Two angular contact bearings carry a robot joint. Their preload depends on where one inner ring stops on its seat, and this part sets that place.

- Seat: 116.04 mm in diameter. Next to its shoulder is a grinding relief, 1.2 mm wide and 0.4 mm deep.
- Shoulder: flat, 131 mm outside diameter, nominally 1.8 mm behind the ring. The true distance is gauged on every unit and varies.
- Inner ring: its back face reaches from the 116 mm bore to 130 mm.
- A puller grips from behind through two notches in the shoulder, which reach in to radius 59.5 mm.
- Axial load up to about 15 kN, standing still against both faces, in grease.
- 30,000 units are built yearly. Assemblers may select parts, but not grind them.

The distance differs from unit to unit and nobody grinds at the bench, so the part is a flat ring made in thickness grades. The middle grade is 1.8 mm. It is stamped from hard spring steel strip and ground, which gives flat, parallel faces without a hardening step.

The bore is 116.3 mm, an easy slide over the 116.04 mm seat. At 1.8 mm the ring is wider than the 1.2 mm relief, so 0.6 mm of it still rests on the full seat and it can't drop into the relief off centre.

The outside is 130 mm, the same as the bearing ring's back face, and stays inside the 131 mm shoulder. The face is about 2,600 mm², so 15 kN presses with only 6 MPa. It also covers the notches, so a puller's claws push on the spacer and the spacer pushes the bearing ring off evenly.

CAD program (CadQuery, mm):

```python
"""Preload spacer."""

import cadquery as cq

SPACER = (116.3, 130, 1.8)  # graded to preload the main bearings


def flat_ring(bore, outside, thickness):
    return cq.Workplane("XY").circle(outside / 2).circle(bore / 2).extrude(thickness)


result = flat_ring(*SPACER)
```
